This part joins a swivel caster to the welded aluminium tail of a small indoor delivery cart. Take the caster's vertical swivel axis as datum. An M8 stem rises 18 mm from the caster's seat and needs room for a washer and a lock nut (10.8 mm together) on top. A 20 x 20 mm tube comes down from the front at 45° and is joined to the upper face; its cut end covers 20 mm across and runs from 29.6 to 57.9 mm ahead of the axis. If the loaded cart rocks back, the caster carries 50 N, with its wheel touching the floor 38 mm from the axis in any direction. The part sits at ankle height and is wiped with disinfectant. Twenty are needed a year.

The stem's 18 mm, less 10.8 mm for washer and nut, leaves at most 7.2 mm for the part, so a flat plate suits. I use 4.76 mm 5052 sheet, which welds well and can be anodised with the frame.

The worst bending is at the tube's heel with the wheel trailing: 50 N x (29.6 + 38) mm = 3.4 N m. On a section 40 mm wide that gives 3400 / 151 = 22 MPa, well below even the softened metal beside a weld.

The 40 mm width leaves 10 mm each side of the tube for a fillet weld. The plate runs 60 mm forward of the axis, 2 mm past the tube's toe, and 20 mm behind it. One 9 mm hole passes the stem. The rear corners are rounded to 12 mm because they face people's ankles. Laser cutting gives outline and hole in one step, with no bend.

The part in CadQuery (millimetres):

```python
"""Caster pad."""

import cadquery as cq

hole = {3: 3.4, 4: 4.5, 5: 5.5, 6: 6.6, 8: 9}  # clearance holes
pad_t, pad_w, pad_l = 4.76, 40, 60

result = (
    cq.Workplane("XY")
    .moveTo(0, (pad_w / 2 - pad_l) / 2)
    .rect(pad_w, pad_l + pad_w / 2)
    .extrude(pad_t)
    .edges("|Z and <Y")
    .fillet(3)
    .edges("|Z and >Y")
    .fillet(12)
    .cut(cq.Workplane("XY").circle(hole[8] / 2).extrude(pad_t))
)
```
